A single-cylinder four-stroke engine giving 13 N m at 3,600 rpm needs this part to carry it from one firing stroke to the next, and to hold its starting, cooling and ignition parts. Measured from the big end of the crank's 1:5 taper, 24 mm across and 30 mm long with a 4 mm key, a starter ring gear of 159.91 mm bore sits from 1 to 9 mm, a plastic fan of 166 mm diameter lies with its 3 mm disc on a face at 29 mm, held by three 5.8 mm pegs on a 50 mm circle, and an M14 nut clamps a steel starter cup at 32 mm. A 44 g magnet, 50 × 16 × 10 mm with its inner corners rounded to 4 mm, is centred at 19 mm and 25 degrees ahead of the key, the crank turning clockwise seen from the nut, and passes a coil whose poles lie on a 166.8 mm circle; we build 30,000 engines a year.

Weight far from the axis is what this part sells, so I sand-cast it in iron, which is dense and cheap. A deep recess in the back leaves a 7 mm web and puts the metal in the rim.

That rim, 214 cm³ × 7.2 g = 1.5 kg at a mean radius of 74 mm, stores ½ × 1.5 × (0.074 × 377)² = 580 J. One working cycle gives 13 × 4π = 163 J. At 31 m/s the rim's stress is only 7,200 × 31² = 7 MPa.

- The outside is 166 mm, which leaves 0.4 mm to the coil.
- The ring gear's seat is 160 mm, so the gear shrinks on with 0.09 mm.
- A 38 mm nose stands 3 mm proud, as high as the fan's disc is thick. The nut thus clamps the cup on iron and not on plastic.
- The magnet lies in a milled pocket, and its M5 screw holds 0.044 × 0.078 × 377² = 490 N.

Both sides are turned, the keyway is broached, and the wheel is balanced.

CAD program (FreeCAD, mm):

```python
"""Flywheel. Its keyway lies toward y, and its magnet runs ahead of that by the spark's advance.
The big end of the crank's taper is at x = 61, and x points toward the nut."""

import FreeCAD as App
import Part
from FreeCAD import Vector
import math

TAPER_D = 24
TAPER_TIP = 18
TAPER_L = 30
KEY_W = 4
KEYWAY_TOP = 13.3
FLYWHEEL_D, FLYWHEEL_X, FLYWHEEL_FACE, FLYWHEEL_TAPER_X, FLYWHEEL_NOSE, CUP_X, PEG_PCD = 166, 62, 90, 61, 38, 93, 50
RING_W = 8
RING_SEAT = 160
MAGNET_X = 80
SPARK_ADVANCE, MAGNET_SPAN = 25, 50  # degrees before top dead centre at which the magnet bridges the coil's legs

ORIGIN, AXIS = Vector(0, 0, 0), Vector(1, 0, 0)


def polar(r, degrees):
    return r * math.cos(math.radians(degrees)), r * math.sin(math.radians(degrees))


def circle_of(pcd, count, start=0):
    return [polar(pcd / 2, start + k * 360 / count) for k in range(count)]


def turn(profile):
    """Revolves a profile of (radius, place along the axis)."""
    points = [Vector(x, r, 0) for r, x in profile]
    return Part.Face(Part.makePolygon(points + points[:1])).revolve(ORIGIN, AXIS, 360)


def circles(shape, x):
    """The round edges that lie at x."""
    return [e for e in shape.Edges if isinstance(e.Curve, Part.Circle) and abs(e.CenterOfMass.x - x) < 1e-3]


FAN_PEGS = circle_of(PEG_PCD, 3, -90)
MAGNET_W = 16
MAGNET_ANGLE = -90 - SPARK_ADVANCE


def taper_r(inward):
    return TAPER_D / 2 - inward * (TAPER_D - TAPER_TIP) / 2 / TAPER_L


FLYWHEEL_BACK = [(0, FLYWHEEL_TAPER_X), (40, FLYWHEEL_TAPER_X), (40, FLYWHEEL_X), (RING_SEAT / 2 - 0.5, FLYWHEEL_X), (RING_SEAT / 2, FLYWHEEL_X + 1), (RING_SEAT / 2, FLYWHEEL_X + RING_W)]
FLYWHEEL_FRONT = [(0, CUP_X), (FLYWHEEL_NOSE / 2, CUP_X), (FLYWHEEL_NOSE / 2, FLYWHEEL_FACE), (FLYWHEEL_D / 2, FLYWHEEL_FACE), (FLYWHEEL_D / 2, FLYWHEEL_X + RING_W)]

# Turned body, with its outer front rim rounded
part = turn([*FLYWHEEL_BACK, *FLYWHEEL_FRONT[::-1]])
part = part.makeFillet(1, [e for e in circles(part, FLYWHEEL_FACE) if e.Curve.Radius > FLYWHEEL_NOSE])

# Cast recess between hub and rim, drafted from the raw casting's back
stock, web = 2, FLYWHEEL_FACE - 7
recess = turn([(19.5, FLYWHEEL_TAPER_X - stock), (21, web), (64.5, web), (66, FLYWHEEL_X - stock)])
part = part.cut(recess.makeFillet(4, circles(recess, web)))

# Tapered bore and keyway
bore_l = CUP_X - FLYWHEEL_TAPER_X
part = part.cut(Part.makeCone(taper_r(0), taper_r(bore_l), bore_l, Vector(FLYWHEEL_TAPER_X, 0, 0), AXIS))
part = part.cut(Part.makeBox(bore_l, KEYWAY_TOP, KEY_W, Vector(FLYWHEEL_TAPER_X, 0, -KEY_W / 2)))

# Holes for the fan's pegs
for y, z in FAN_PEGS:
    part = part.cut(Part.makeCylinder(3, 4.5, Vector(FLYWHEEL_FACE, y, z), Vector(-1, 0, 0)))

# Magnet pocket and the hole through its floor
magnet_back = MAGNET_X - MAGNET_W / 2
pocket = Part.makeBox(FLYWHEEL_FACE - magnet_back, MAGNET_SPAN, 20, Vector(magnet_back, -MAGNET_SPAN / 2, FLYWHEEL_D / 2 - 10))
pocket = pocket.makeFillet(4, [e for e in pocket.Edges if e.BoundBox.XLength > 1])
hole = Part.makeCylinder(2.5, FLYWHEEL_D - 60, Vector(MAGNET_X, 0, 60))
for tool in (pocket, hole):
    tool.rotate(ORIGIN, AXIS, MAGNET_ANGLE)
    part = part.cut(tool)

result = part
Part.show(result)
```
